An earth bar runs up the side of a transformer tank on stand-off insulators. This part holds one insulator to the wall.

- Datum: the wall's outer face. The bar's inner face must lie 185 mm out. The insulator is 150 mm long and 62 mm across, with an M10 thread 20 mm deep in its end.
- The axis is square to the wall and 19 mm in from the tank's end face. The tank's upright corner has a 20 mm outside radius, so the curve begins 1 mm short of the axis.
- Load: the copper bar weighs about 2.3 kg and the insulator 0.76 kg. Assume that one support carries the whole bar.
- The insulator is screwed on by hand and must seat squarely.
- Weather, and a wall at up to 90 °C.
- 300 a year, two to a tank.

The bar's place leaves 185 - 150 = 35 mm between wall and insulator, so the body is 35 mm long. It is turned from 19.05 mm mild steel bar, with the M10 stud in one piece, and welded to the wall.

The stud stands 17 mm out of the shoulder, 3 mm less than the insulator's thread is deep, so it can't bottom. A relief 7.6 mm across and 3 mm long lies at its root. That lets the insulator run down onto the shoulder, which squares it.

The relief is the weakest section. With the whole bar on one stub, 22 N at 152 mm and 7.5 N at 75 mm make 3.9 N m, or about 91 MPa, even if the shoulder gave no support.

Because the wall begins to curve under the foot, one edge of the flat end stands up to 3 mm off it. The weld has to fill that gap. The thread is masked when the tank is painted.

The model, in FreeCAD:

```python
"""Wall stub."""

import FreeCAD as App
import Part
from FreeCAD import Vector

PITCH = {5: 0.8, 6: 1, 8: 1.25, 10: 1.5, 12: 1.75, 16: 2, 20: 2.5}
EDGE = 0.5
WALL_STUB, STUB_D, STUB_THREAD = 35, 19.05, 17


def turned(profile):
    """A solid of revolution about z from (radius, z) corners."""
    points = [Vector(x, 0, z) for x, z in profile]
    face = Part.Face(Part.makePolygon(points + points[:1]))
    return face.revolve(Vector(0, 0, 0), Vector(0, 0, 1), 360)


def stud_end(d, shoulder, length, pitch=None):
    """The corners of a thread that stands on a shoulder, with its relief and its chamfer."""
    pitch = pitch or PITCH[d]
    r, root, relief, tip = d / 2, d / 2 - 0.8 * pitch, shoulder + 2 * pitch, shoulder + length
    return [(root, shoulder), (root, relief), (r, relief), (r, tip - r + root), (root, tip), (0, tip)]


length = WALL_STUB

r = STUB_D / 2

result = turned([(0, 0), (r, 0), (r, length - EDGE), (r - EDGE, length), *stud_end(10, length, STUB_THREAD)])
Part.show(result)
```
